- Links a handle tube to a jaw and to the other handle, and carries the stop that ends the closing stroke.
- Datum: x from the jaw-bolt line, y from the centreline, tool closed.
- Jaw tail: 8 mm thick, 9.5 mm radius, on a bolt at (98, -29).
- Knee: an arm 8 mm thick with a 12.5 mm eye radius, on a bolt at (96, 0). It turns 116 degrees and leads off towards (149, 23).
- Both bolts: 8.96 mm shanks, 20 mm between head and washer, washers 16 mm. They press towards each other with 9.0 kN.
- Stop face on the other handle: y = 8.5, solid from x = 165 to 182; about 3 kN.
- Tube: 24 mm, bored 20 × 42 mm, mouth at (185, -25), leaning 8.5 degrees outward; 600 N at 248 mm. A 5 × 18 mm spring pin crosses it at 20 mm.
- Rain and mud; 10,000 a year.

Two bolts only 29 mm apart squeeze the iron between them, so they share one raised seat, 20 mm over, that is faced in one cut. An 8.4 mm fork takes both the jaw's tail and the arm's eye, and leaves 5.8 mm cheeks.

I cast the head in ductile iron. Behind the fork a core hollows it out, and the core thickens at the same slope as the outside, so the side walls stay at 4 mm up to the solid end at the tube.

The stop is a solid lug, 15 mm thick, that touches at x = 165 to 173. That is about 73 mm from the knee, so half a millimetre of casting scatter turns the handle by only 0.4 degrees.

The tube presses over a turned spigot, 20.04 mm by 40 mm. Its root takes 600 × 248 / 790 = 188 MPa. The cross hole is drilled after pressing and ends inside the iron.

CAD program (FreeCAD, mm):

```python
"""Lower head."""

import FreeCAD as App
import Part
from FreeCAD import Vector
from math import asin, atan2, cos, dist, radians, sin, tan

TAIL = (98, 29)
KNEE = (96, 0)  # 2 past dead centre
LOWER_TAIL = (TAIL[0], -TAIL[1])
TOGGLE_D = 9
SIDE_PLAY = 0.1
THROUGH = 70  # reach of cuts that run out of a piece
EYE_T = 8
HEAD_T, HEAD_SLOPE = 18, 2.5  # at the tail bolt, thickening toward the tube
CAST_DRAFT, CAST_EDGE, CAST_ROOT, CAST_STOCK = 2, 2.5, 2, 1.5
STOP_Y = 8.5
LOWER_OUTLINE = [(*LOWER_TAIL, 10), (180, -33, 6), (185.5, -10.5, 4), (129, 36.5, -40), (*KNEE, 9), (83.5, -15, -10)]
LUG_OUTLINE = [(152, -10, 3), (180, -11, 3), (188.5, 4, -12), (173.5, STOP_Y - 3, 3), (163.5, STOP_Y - 3, 3), (149.5, 4.5, -10.5)]
LUG_T = 15
SEAT_W, BOSS_W = 20, 28  # over the bolt seats, and over a wedge before its slopes are cut
LOWER_SEAT = [(*LOWER_TAIL, 9), (104, -33, 4), (104, -0.5, 4), (*KNEE, 8.5), (83.5, -15, -11)]  # one raised seat for both bolts
LOWER_BOLTS = [KNEE, LOWER_TAIL]
FORK_W, FORK_END = EYE_T + 4 * SIDE_PLAY, 109
POCKET_W = 10  # cored
LOWER_POCKET = [(109, -30.5, 3), (169, -30.5, 3), (171.5, -15, 3), (147, -5.5, -3), (140, 12, 3), (109, 12, 3)]
SHOULDER, SPLAY = (185, 25), 8.5
LOWER_END = App.Placement(
    Vector(SHOULDER[0], -SHOULDER[1], 0),
    App.Rotation(
        Vector(0, 0, 1),
        Vector(-sin(radians(SPLAY)), -cos(radians(SPLAY)), 0),
        Vector(cos(radians(SPLAY)), -sin(radians(SPLAY)), 0),
        "ZXY",
    ),
)
SOCKET_D = 20
SPIGOT_D, SPIGOT_L, SPIGOT_ROOT = SOCKET_D + 0.04, 40, 1  # cast on the head and turned; the tube is pressed over it
CROSS_PIN_AT = 20
CROSS_PIN_D = 5
CROSS_PIN_L = 18
CROSS_HOLE_DEPTH, DRILL_POINT = CROSS_PIN_L + 1, 118  # full diameter, from the tube's outside
LEAD, PIN_TIP = 1.5, 0.4  # lead-in of the press fits
TUBE_D = 24


def tangents(rows):
    """Both ends of the common tangent from each arc to the next."""
    for (x0, y0, r0), (x1, y1, r1) in zip(rows, rows[1:] + rows[:1]):
        a = atan2(y1 - y0, x1 - x0) + asin((r0 - r1) / dist((x0, y0), (x1, y1)))
        yield [(x + r * sin(a), y - r * cos(a)) for x, y, r in ((x0, y0, r0), (x1, y1, r1))]


def outline(rows, z=0):
    """The wire along a chain of arcs and their common tangents."""
    lines = [[Vector(x, y, z) for x, y in line] for line in tangents(rows)]
    path = []
    for (start, end), (line_start, _), (x, y, r) in zip(lines, lines[1:] + lines[:1], rows[1:] + rows[:1]):
        centre = Vector(x, y, z)
        opposite = centre - ((end - centre) + (line_start - centre)).normalize() * abs(r)
        circle = Part.Circle(opposite, end, line_start)  # its seam stays clear of the arc
        path.append(Part.LineSegment(start, end).toShape())
        path.append(Part.ArcOfCircle(circle, circle.parameter(end), circle.parameter(line_start)).toShape())
    return Part.Wire(path)


def drafted(rows, height):
    """The upper half of a casting, drafted from its middle plane."""
    inset = height * tan(radians(CAST_DRAFT))
    top = [(x, y, r - inset) for x, y, r in rows]
    return Part.makeLoft([outline(rows), outline(top, height)], True, True)


def rounded(half, edge):
    """The whole casting from its upper half, with the edges of its flat sides rounded."""
    top = max(half.Faces, key=lambda face: face.CenterOfMass.z)
    half = half.makeFillet(edge, top.Edges)
    return half.fuse(half.mirror(Vector(0, 0, 0), Vector(0, 0, 1)))


def slab(rows, thickness):
    """A plate that is drafted both ways from its middle plane, with rounded edges."""
    return rounded(drafted(rows, thickness / 2), CAST_EDGE)


def boss(rows, width):
    return slab(rows, width + 2 * CAST_STOCK)


def wedge(rows, thickness, edge):
    """A cast slab that thickens from the tail bolt toward the tube."""
    above = Part.makeBox(4 * THROUGH, 4 * THROUGH, THROUGH, Vector(-2 * THROUGH, -2 * THROUGH, 0))
    above.Placement = App.Placement(Vector(TAIL[0], 0, thickness / 2), App.Rotation(Vector(0, 1, 0), -HEAD_SLOPE))
    return rounded(drafted(rows, BOSS_W / 2).cut(above), edge)


def head_blank(rows, seat, extra):
    """A handle head as cast, but still solid and without its spigot; extra is its stop lug."""
    body = wedge(rows, HEAD_T, CAST_EDGE).fuse(boss(seat, SEAT_W))
    own_edges = Part.Compound(body.Edges + extra.Edges)

    def is_root(edge):
        """Whether the edge runs where the two pieces meet."""
        middle = edge.valueAt(edge.getParameterByLength(edge.Length / 2))
        return own_edges.distToShape(Part.Vertex(middle))[0] > 0.01

    blank = body.fuse(extra)
    return blank.makeFillet(CAST_ROOT, [edge for edge in blank.Edges if is_root(edge)])


def lower_blank():
    return head_blank(LOWER_OUTLINE, LOWER_SEAT, slab(LUG_OUTLINE, LUG_T))


def lower_core():
    return wedge(LOWER_POCKET, POCKET_W, CAST_ROOT)


def cross_hole():
    """The one hole for the cross pin, through the tube's rear wall and on into the spigot."""
    radius = CROSS_PIN_D / 2
    start = Vector(-TUBE_D / 2, 0, CROSS_PIN_AT)
    profile = Part.makePolygon([
        start,
        start + Vector(CROSS_HOLE_DEPTH + radius / tan(radians(DRILL_POINT / 2)), 0, 0),
        start + Vector(CROSS_HOLE_DEPTH, radius, 0),
        start + Vector(0, radius, 0),
        start,
    ])
    return Part.Face(profile).revolve(start, Vector(1, 0, 0), 360)


def spigot():
    radius = SPIGOT_D / 2
    foot = Part.makePolygon([
        Vector(0, 0, -LEAD),
        Vector(radius + LEAD, 0, 0),
        Vector(radius + SPIGOT_ROOT, 0, 0),
    ])
    root = Part.Arc(
        Vector(radius + SPIGOT_ROOT, 0, 0),
        Vector(radius + SPIGOT_ROOT * (1 - cos(radians(45))), 0, SPIGOT_ROOT * (1 - sin(radians(45)))),
        Vector(radius, 0, SPIGOT_ROOT),
    )
    shank = Part.makePolygon([
        Vector(radius, 0, SPIGOT_ROOT),
        Vector(radius, 0, SPIGOT_L - LEAD),
        Vector(radius - PIN_TIP, 0, SPIGOT_L),
        Vector(0, 0, SPIGOT_L),
        Vector(0, 0, -LEAD),
    ])
    profile = Part.Wire([*foot.Edges, root.toShape(), *shank.Edges])
    return Part.Face(profile).revolve(Vector(0, 0, 0), Vector(0, 0, 1), 360).cut(cross_hole())


head = lower_blank().cut(lower_core())

# Fork, bolt seats and bores
for z, height in ((0, FORK_W), (SEAT_W, SEAT_W), (-SEAT_W, SEAT_W)):
    head = head.cut(Part.makeBox(THROUGH, 2 * THROUGH, height, Vector(FORK_END - THROUGH, -THROUGH, z - height / 2)))
for x, y in LOWER_BOLTS:
    head = head.cut(Part.makeCylinder(TOGGLE_D / 2, 2 * THROUGH, Vector(x, y, -THROUGH)))

# Shoulder and spigot for the tube
beyond = Part.makeBox(2 * THROUGH, 2 * THROUGH, THROUGH, Vector(-THROUGH, -THROUGH, 0))
beyond.Placement = LOWER_END
head = head.cut(beyond)
tube_spigot = spigot()
tube_spigot.Placement = LOWER_END
head = head.fuse(tube_spigot).removeSplitter()

result = head
Part.show(result)
```
